A carriage draws toast out of a toaster along two parallel guide rods. Design the rod; the machine uses two, and one machine is built a year.

- Each rod runs in a linear ball bush with an 8 mm bore, 45 mm long, fixed in the carriage.
- Travel is 180 mm. At each end the carriage meets a 6 mm thick rubber ring that sits on one of the rods.
- The rods stand between the flat faces of two 3 mm aluminium brackets, square to them, with centres 54 mm apart. The brackets must be held at their distance by the rods, and come off for service.
- If toast jams, the drive pushes with up to 100 N while the toast holds back 128 mm to the side of the drive screw. The two bushes share that moment.
- Warm, dry place with crumbs.

Balls run directly on this rod, so it must be hard and ground: 8 mm hardened shaft, bought to tolerance. Soft or plain stainless bar would be grooved by the balls.

The length is the sum of what happens on it: 180 travel, 45 bush and two 6 mm rings, 237 mm. The brackets bear on the end faces, so the rod is also their spacer, and both rods must be turned to the same length.

A jam gives 100 × 0.128 = 12.8 N m, or 6.4 N m for each rod. On 8 mm that is 6,400 / 50.3 = 127 MPa, well within hardened steel.

Both ends are tapped M4, 8 mm deep, for a screw through each bracket. Nothing then stands out beside the rod, and the carriage can use the whole length. A 0.5 mm chamfer lets the rod enter the bush without pushing out balls or cutting the seals.

The part in build123d (millimetres):

```python
"""Carrier rod."""

from functools import cache
from build123d import *

PITCH = {3: 0.5, 4: 0.7, 5: 0.5, 12: 1.5}  # by thread size; M5 and M12 are fine threads
ROD_D = 8
CARRIAGE_L = 45
BUFFER_L = 6
TRAVEL = {"Carrier": 180, "Feed": 140, "Butter": 50, "Lift": 120}
UP = (0, 0, 1)
DOWN = (0, 0, -1)
CUT = Mode.SUBTRACT


def seat(x, y, z, way=UP):
    """Where a hole starts; way points out of the work."""
    return Location(Plane((x, y, z), z_dir=way))


def boss(d, z0, z1, at=((0, 0),), mode=Mode.ADD):
    with Locations(*[(x, y, (z0 + z1) / 2) for x, y in at]):
        Cylinder(d / 2, z1 - z0, mode=mode)


def holes(places, d, depth):
    with Locations(*places):
        Cylinder(d / 2, depth, align=(Align.CENTER, Align.CENTER, Align.MAX), mode=CUT)


def tapped(places, d, depth):
    """Blind threads; the core is drilled two pitches deeper."""
    holes(places, d, depth)
    holes(places, d - PITCH[d], depth + 2 * PITCH[d])


def rod_length(axis):
    return TRAVEL[axis] + CARRIAGE_L + 2 * BUFFER_L


def guide_rod(axis):
    with BuildPart() as rod:
        boss(ROD_D, 0, rod_length(axis))
        chamfer(rod.edges().filter_by(GeomType.CIRCLE), 0.5)
        tapped([seat(0, 0, 0, DOWN), seat(0, 0, rod_length(axis))], 4, 8)
    return rod.part


@cache
def make_carrier_rod():
    return guide_rod("Carrier")


result = make_carrier_rod()
```
